- Roof of a drone's electronics cabin. With a floor 52 mm below, it holds four arm sockets.
- Datum: aircraft middle, x right, y forward, mm.
- Sockets start at (±111.8, 208.0), heading 38° forward of sideways, and at (±101.3, 91.5), heading 55° rearward of sideways. Each has M4 screws 9 and 38 along, 19 either side, and 4 mm dowels 23.5 along, 19 either side.
- M4 pillars: (±48, 349).
- The cabin's wall, sealed to the roof with foam tape, has its outer corners at (±70.3, 72.0), (±129.0, 113.1), (±129.0, 183.2) and (±69.8, 259.0).
- M3 threads: antenna frame (±74; 204, 242, 280); flight controller (±21.5; 265.5, 344.5); hatch (±59; 87, 158, 229) and (0; 87, 229).
- Grommet holes: 9 mm at (±54, 332), 12 mm at (42, 245).
- An 84 x 120 board centred at (0, 158) must lift out.
- A seed container's throat reaches forward to y = 63.
- Load: 2.5 kN along a rear arm.
- 1,500 a year.

The plate works as a skin: it takes the arms' bending as push and pull in its own plane. Across a 52 mm lobe with two 4.5 mm holes, 2.5 kN on 86 mm² of 2 mm sheet is about 30 MPa. Three times that at a hole's edge is still well below the yield of 6061-T6.

Laser cutting gives the irregular outline without a die. A lobe covers each socket's screws, and the rear edge at y = 66 stays 3 mm off the container's throat.

The opening is 104 x 128 mm, so the board passes with 10 mm at each side and 4 mm at each end. Its corners have 10 mm radii.

Two millimetres is too thin for good M3 threads, so 18 holes of 4.2 mm take clinched nuts and standoffs. The eight 4 mm dowel holes are reamed together with the sockets, which fixes the arms' directions better than clearance holes can. Anodising protects it outdoors.

The part in build123d (millimetres):

```python
"""Top plate, drawn with its underside at z = 0. ARM_Z and ROOF_Z are heights on the aircraft, above the ground."""

import math
from collections import namedtuple
from build123d import *

UP, DOWN = (0, 0, 1), (0, 0, -1)
SIDES = (1, -1)
CUT = Mode.SUBTRACT
CLEAR = {3: 3.4, 4: 4.5, 5: 5.5, 6: 6.6}  # ISO 273 clearance holes
DRAFT = 1
Drilling = namedtuple("Drilling", "at along d depth tapped", defaults=[False])


def pair(x, y):
    return [(s * x, y) for s in SIDES]


def abreast(x, y):
    return [(x, s * y) for s in SIDES]


def corners(x, y):
    return pair(x, y) + pair(x, -y)


def both_halves(right):
    return right + [(-x, y) for x, y in reversed(right)]


WHEELBASE = 1560
ROTOR_XY = WHEELBASE / 2 / math.sqrt(2)
ARM_Z = 250
FRONT_SWEEP, REAR_SWEEP = 38, 55  # ahead of and behind the x axis
FRONT_REACH, REAR_REACH = 558, 785  # rotor axis to the root of its tube
HEADINGS = (FRONT_SWEEP, 180 - FRONT_SWEEP, 180 + REAR_SWEEP, -REAR_SWEEP)
REACHES = (FRONT_REACH, FRONT_REACH, REAR_REACH, REAR_REACH)
PODS = [Pos(x * ROTOR_XY, y * ROTOR_XY, ARM_Z) * Rot(Z=h) for (x, y), h in zip(((1, 1), (-1, 1), (-1, -1), (1, -1)), HEADINGS)]
ROOTS = [pod * Pos(X=-reach) for pod, reach in zip(PODS, REACHES)]
SOCKET_H = 52
SOCKET_SCREWS = abreast(9, 19) + abreast(38, 19)
SOCKET_DOWELS = abreast(23.5, 19)
DOWEL_D = 4
PLATE_T = 2
ROOF_Z = ARM_Z + SOCKET_H / 2 + PLATE_T  # upper face of the top plate
PLATE_REAR, PLATE_LOBE = 66, (48, 26)
PILLARS = pair(48, 349)
PDB_Y = 158
HATCH_Y = PDB_Y
HATCH_OPENING = (104, 128)
HATCH_SCREWS = corners(59, 71) + abreast(0, 71) + pair(59, 0)
GROMMET_HOLE = 12
ROOF_GROMMET = (42, 245)
NOSE_PEGS = pair(54, 332)
PEG_HOLE = 9
FRAME_Y = 182
FRAME_SCREWS = [p for y in (22, 60, 98) for p in pair(74, y)]
FC_Y = 305
DAMPER_H = 8
CASE_HOLES = corners(39.5, 21.5)


def lean(height, draft=DRAFT):
    return abs(height) * math.tan(math.radians(draft))


def rod(at, along, d, length, draft):
    """A cylinder from a point along a direction; with draft it narrows as it goes."""
    plane = Plane(Vector(at), z_dir=Vector(along))
    return Solid.make_cone(d / 2, d / 2 - lean(length, draft), length, plane) if draft else Solid.make_cylinder(d / 2, length, plane)


def outline(points, r=0, plane=Plane.XY):
    with BuildSketch(plane) as sketch:
        with BuildLine():
            Polyline(*points, close=True)
        make_face()
        if r:
            fillet(sketch.vertices(), r)
    return sketch.sketch


def drilled(holes):
    add([rod(*hole[:4], 0) for hole in holes], mode=CUT)


def spot(place, x=0, y=0, z=0):
    return [round(v, 3) for v in (place * Pos(x, y, z)).position]


SOCKET_SPOTS = [tuple(spot(root, x, y)[:2]) for root in ROOTS for x, y in SOCKET_SCREWS]
DOWEL_SPOTS = [tuple(spot(root, x, y)[:2]) for root in ROOTS for x, y in SOCKET_DOWELS]


def moved(spots, y):
    return [(u, v + y) for u, v in spots]


def frame_plate(nose):
    """The plan that both plates share: the cabin, a lobe over each socket, and a nose."""
    out, half = PLATE_LOBE
    rear = [tuple(spot(ROOTS[3], x, y)[:2]) for x, y in ((out, -half), (out, half), (14, half))]
    front = [tuple(spot(ROOTS[0], x, y)[:2]) for x, y in ((6, -half), (out, -half), (out, half), (4, half + 16))]
    return outline(both_halves([(86, PLATE_REAR), *rear, *front, *nose]), 5)


def plate_holes(*patterns):
    return [Drilling((x, y, PLATE_T), DOWN, d, PLATE_T) for spots, d in patterns for x, y in spots]


CLINCH_HOLE = 4.2  # for M3 self-clinching nuts and standoffs
PLATE_DOWEL_HOLES = plate_holes((DOWEL_SPOTS, DOWEL_D))
FC_PLACE = Pos(0, FC_Y, ROOF_Z + DAMPER_H) * Rot(Z=90)
DAMPER_SPOTS = [tuple(spot(FC_PLACE, x, y)[:2]) for x, y in CASE_HOLES]
ROOF_NUTS = moved(FRAME_SCREWS, FRAME_Y) + DAMPER_SPOTS
TOP_PLATE_HOLES = plate_holes((moved(HATCH_SCREWS, HATCH_Y) + ROOF_NUTS, CLINCH_HOLE))


def top_plate_blank():
    with BuildSketch() as blank:
        add(frame_plate([(84, 298), (64, 358)]))
        for spots, d in ((SOCKET_SPOTS + PILLARS, CLEAR[4]), ([ROOF_GROMMET], GROMMET_HOLE), (NOSE_PEGS, PEG_HOLE)):
            with Locations(*spots):
                Circle(d / 2, mode=CUT)
        with Locations((0, HATCH_Y)):
            RectangleRounded(*HATCH_OPENING, 10, mode=CUT)
    return blank.sketch


with BuildPart() as plate:
    extrude(top_plate_blank(), PLATE_T, dir=UP)
    drilled(TOP_PLATE_HOLES + PLATE_DOWEL_HOLES)

result = plate.part
```
